We need a soft mount between the top of a small motor and the rigid cap over it; another mount holds the motor's lower end. The aim is to keep vibration out of the frame, where the motion sensors sit.

Heights are from the top of the can, which is 7 mm in diameter. The cap's bore is 8.2 mm at 2.0 mm below that face and narrows to 8.1 mm at its roof, 0.6 mm above it. The roof has a 6.7 mm hole and its top face is at 1.3 mm. Through the hole comes a spinning propeller hub, up to 3.5 mm in diameter, from 1.0 mm upwards. Blades sweep above 2.4 mm.

The motor weighs 3 g, pulls up with 0.17 N and twists with up to 1.7 mN m. It runs warm. Make 120,000 a year, in a colour that looks good, as the piece will show.

Silicone stays soft on a warm motor and takes a bright red. Pressed in a mould, it comes out as one ring with a sleeve and a neck.

The sleeve reaches 2 mm down the can. Its bore is 6.76 mm on a 7 mm can, so it is squeezed 0.12 mm all round and grips. The twist asks for only 1.7 / 3.5 = 0.5 N of friction. A small chamfer at the mouth leads it on.

Above the can lies a web 0.7 mm thick in a 0.6 mm gap, so the cap pinches it and takes up the play. The neck fills the roof's 6.7 mm hole and stands 0.6 mm proud as a red ring with rounded edges, below the blades. Its 4.7 mm bore leaves 0.6 mm round the hub, so the motor can move a little without rubbing.

CAD program (FreeCAD, mm):

```python
"""Motor damper."""

import FreeCAD as App
import Part
from FreeCAD import Vector
from math import sqrt

CAP_TOP = 22.7
CAP_ROOF = 0.7
RING_R = 3.35
RING_TOP = 23.3
SLEEVE, SLEEVE_GRIP = 2, 0.12                           # how far the rubber mounts reach over the can, and how far it squeezes them
MOTOR_D, MOTOR_L, MOTOR_Z = 7, 16, 5.4
MOTOR_TOP = MOTOR_Z + MOTOR_L


def make_motor_damper():
    """Sits on the can's top, which is at z = 21.4 here; its neck shows as the red ring round the hub."""
    roof, can = CAP_TOP - CAP_ROOF, MOTOR_D / 2 - SLEEVE_GRIP
    r = 0.45                                            # rounding of the ring's top
    k = r * (1 - 1 / sqrt(2))
    inner = RING_R - 1

    outline = Part.makePolygon([Vector(x, 0, z) for x, z in (
        (inner, RING_TOP - r),
        (inner, MOTOR_TOP),
        (can, MOTOR_TOP),
        (can, MOTOR_TOP - SLEEVE + 0.4),
        (can + 0.2, MOTOR_TOP - SLEEVE),
        (4.1, MOTOR_TOP - SLEEVE),
        (4.05, roof + 0.1),
        (RING_R, roof + 0.1),
        (RING_R, RING_TOP - r),
    )])
    outer_round = Part.Arc(Vector(RING_R, 0, RING_TOP - r),
                           Vector(RING_R - k, 0, RING_TOP - k),
                           Vector(RING_R - r, 0, RING_TOP))
    top = Part.LineSegment(Vector(RING_R - r, 0, RING_TOP), Vector(inner + r, 0, RING_TOP))
    inner_round = Part.Arc(Vector(inner + r, 0, RING_TOP),
                           Vector(inner + k, 0, RING_TOP - k),
                           Vector(inner, 0, RING_TOP - r))
    profile = Part.Wire(outline.Edges + [outer_round.toShape(), top.toShape(), inner_round.toShape()])
    damper = Part.Face(profile).revolve(Vector(0, 0, 0), Vector(0, 0, 1), 360)
    return Part.makeSolid(damper)


result = make_motor_damper()
Part.show(result)
```
